- Two of these hold up the front of a robot's load deck, one on each side; 40 a year.
- Below: the top of a 25 mm square steel frame tube. It has a 9 mm vertical hole, sleeved so that it can be clamped.
- Above: the underside of a 30 mm slotted aluminium rail, 45 mm higher, with a 9 mm hole on the same axis.
- The deck's front bar lies on that rail and is to be held down by the same fixing, through its own 9 mm hole.
- Frame and deck are assembled separately. The post must stay on the frame when the deck is lifted off.
- Load: half of a 500 N payload that stands at the deck's front edge, 250 N, and three times that in bumps, up as well as down.
- Rain and mud.

The load is small: 750 N at the worst. What shapes the post is its fixing, since it must stay on the frame when the deck comes off. One long bolt through everything would not allow that, so the post needs a thread at each end.

Slotted 30 mm profile in 6063-T6 already has a 6.8 mm core hole, the tapping size for M8. I saw off 45 mm and tap it M8 right through. One screw comes up through the frame tube and another comes down through bar and rail, each with about 20 mm of thread to itself.

The profile matches the width of the rail above and covers the 25 mm tube below. No cross holes are needed, and the ends only have to be sawn square.

CAD program (OpenSCAD, mm):

```openscad
/* Deck post, drawn lying along x, about its middle; +x is up on the robot. */

$fn = 96;

TUBE = 25;
TOP_Z = 462.5;
FRAME_TOP = TOP_Z + TUBE / 2;

// 30 mm slotted profile
SIZE = 30;
LIP = 2.2;
CHAMBER = 16.5;
CHAMBER_FLOOR = 5.2;
SLOT_FLOOR = 9;
SLOT_W = 8.2;
CORNER = 1.2;

BAR = SIZE;
DECK_TOP = 580;
MAST_RAIL_Z = DECK_TOP - 1.5 * BAR;
DECK_POST_H = MAST_RAIL_Z - BAR / 2 - FRAME_TOP;
THREAD_D = 8;  // M8, tapped through

module profile_outline() {
    half = SIZE / 2;
    slot = SLOT_W / 2;
    chamber = CHAMBER / 2;
    floor_u = chamber - (SLOT_FLOOR - CHAMBER_FLOOR);
    side = [
        [half - CORNER, half],
        [slot, half],
        [slot, half - LIP],
        [chamber, half - LIP],
        [chamber, half - CHAMBER_FLOOR],
        [floor_u, half - SLOT_FLOOR]
    ];
    face = concat(side, [for (i = [len(side) - 1 : -1 : 0]) [-side[i][0], side[i][1]]]);
    polygon([
        for (turn = [0 : 90 : 270], p = face)
            [p[0] * cos(turn) - p[1] * sin(turn), p[0] * sin(turn) + p[1] * cos(turn)]
    ]);
}

module deck_post() {
    rotate([90, 0, 90])
        linear_extrude(height = DECK_POST_H, center = true)
            difference() {
                profile_outline();
                circle(d = THREAD_D);
            }
}

deck_post();
```
